The owner lifts a pool cleaner by this bar, with the machine still full of water.

- It spans 176 mm between the flat end faces of two handle arms.
- Each face has two 4.3 mm screw holes, 18 mm apart on a level line 2 mm above the bar's centre. They take 3.9 × 13 mm thread-forming screws, which reach 10.5 mm into the bar.
- Each face also has two 4.3 mm water holes: 5 mm to one side and 7 mm below the centre, and 5 mm to the other side and 8 mm above it.
- Load: 200 N upward in the middle. At worst the arms give no help against bending, and the load is held at their pivots, 160 mm to each side of the middle.
- It must suit a wet hand, and no air may stay inside under water.
- Full sun and chlorinated water.
- 20,000 a year.

A bar with the same section all along is a job for extrusion: 20,000 pieces need about 3.5 km of profile, sawn to 176 mm. A moulding this long and hollow would need deep cores with draft. ASA stands the sun.

The section is a rounded hexagon about 37 mm wide and 29 mm high, with 2 mm walls, which fills the palm without sharp edges. At worst the middle bends with 100 N × 160 mm = 16 N m. The section modulus is about 1.4 cm³, so the stress is near 11 MPa, well below what ASA bears.

A web crosses the inside 2 mm above the centre and carries two round ports with 3.1 mm bores. They run the full length, so the screws at both ends find their pilot holes without any drilling. A 1.5 mm slit along the top opens each bore to the channel above, since surface tension can hold air in a closed bore this narrow: 2 cm³ between the screws. The slit takes a sixth of the thread. At worst each screw is pulled with 100 N × 72 mm / 17 mm / 2 = 212 N, about 2 MPa of shear round the thread that is left, and the lift bears on the closed lower half of the port.

The web splits the hollow into two channels. One water hole opens into each at either end, so both flood and drain, but not fully. With the bar level and upright, these holes alone would leave air above them: 6 mm deep under the web and nearly 2 mm deep under the top wall, about 33 cm³ in all.

So two 4 mm vents are drilled 20 mm from each end: one straight across, 2 mm above the centre, through both side walls, the web and the ports, and one down through the top wall on the middle line. As the bar dips, water enters the bores through the cross vents, and the air in them and under the web rises into the upper channel and leaves at the top. The vents clear the screws by 7.5 mm. The bending there is only 100 N × 92 mm = 9.2 N m, which gives near 7 MPa, and about three times that, 20 MPa, at the edge of the top vent. ASA bears that too.

CAD program (build123d, mm):

```python
"""Handle grip. The bar runs along z, y is up, and the brief's centre is the origin."""

import math
from build123d import *

PILOT = 3.1
HEAD_IN = 88
GRIP_SCREW = 9
PORT_SLIT = 1.5
VENT_D = 4
VENT_Z = HEAD_IN - 20
CUT = Mode.SUBTRACT


def flip(point):
    return (-point[0], *point[1:])


def outline(corners, inset=0.0, z=0.0):
    """A closed line through corners (x, y, radius), moved inward by inset."""
    points = [Vector(c[0], c[1], z) for c in corners]
    way = math.copysign(1, sum(a.cross(b).Z for a, b in zip(points, points[1:] + points[:1])))
    bends = []
    for k, p in enumerate(points):
        a, b = (p - points[k - 1]).normalized(), (points[(k + 1) % len(points)] - p).normalized()
        turn = math.atan2(a.cross(b).Z, a.dot(b))
        p += Vector(0, 0, way).cross(a + b) * (inset / (1 + a.dot(b)))
        r = max(corners[k][2] - inset * math.copysign(1, turn * way), 0.3) if len(corners[k]) > 2 and corners[k][2] else 0
        leg = r * math.tan(abs(turn) / 2)
        bends.append((p - a * leg, p + (b - a).normalized() * (r / math.cos(turn / 2) - r), p + b * leg) if r else (p,))
    edges = []
    for bend, following in zip(bends, bends[1:] + bends[:1]):
        edges += [Edge.make_three_point_arc(*bend)] if len(bend) > 1 else []
        edges.append(Edge.make_line(bend[-1], following[0]))
    return Wire(edges)


def symmetric(half):
    return [*half, *(flip(c) for c in half[::-1] if c[0])]


def grip_section():
    return symmetric([(9, -15, 5), (19, 3, 6), (14, 14, 6)])


with BuildPart() as grip:
    with BuildSketch(Plane.XY.offset(-HEAD_IN)):
        add(Face(outline(grip_section())))
        add(Face(outline(grip_section(), 2)), mode=CUT)
        with Locations((0, 2)):  # web and screw ports
            Rectangle(34, 1.6)
            with GridLocations(2 * GRIP_SCREW, 0, 2, 1):
                Circle(3.6)
                Circle(PILOT / 2, mode=CUT)
                Rectangle(PORT_SLIT, 4, align=(Align.CENTER, Align.MIN), mode=CUT)  # lets the bore's air out
    extrude(amount=2 * HEAD_IN)
    with Locations((0, 2, VENT_Z), (0, 2, -VENT_Z)):  # vents straight across, through the web and the ports
        Cylinder(VENT_D / 2, 40, rotation=(0, 90, 0), mode=CUT)
    with Locations((0, 13, VENT_Z), (0, 13, -VENT_Z)):  # vents through the top wall
        Cylinder(VENT_D / 2, 4, rotation=(90, 0, 0), mode=CUT)

result = grip.part
```
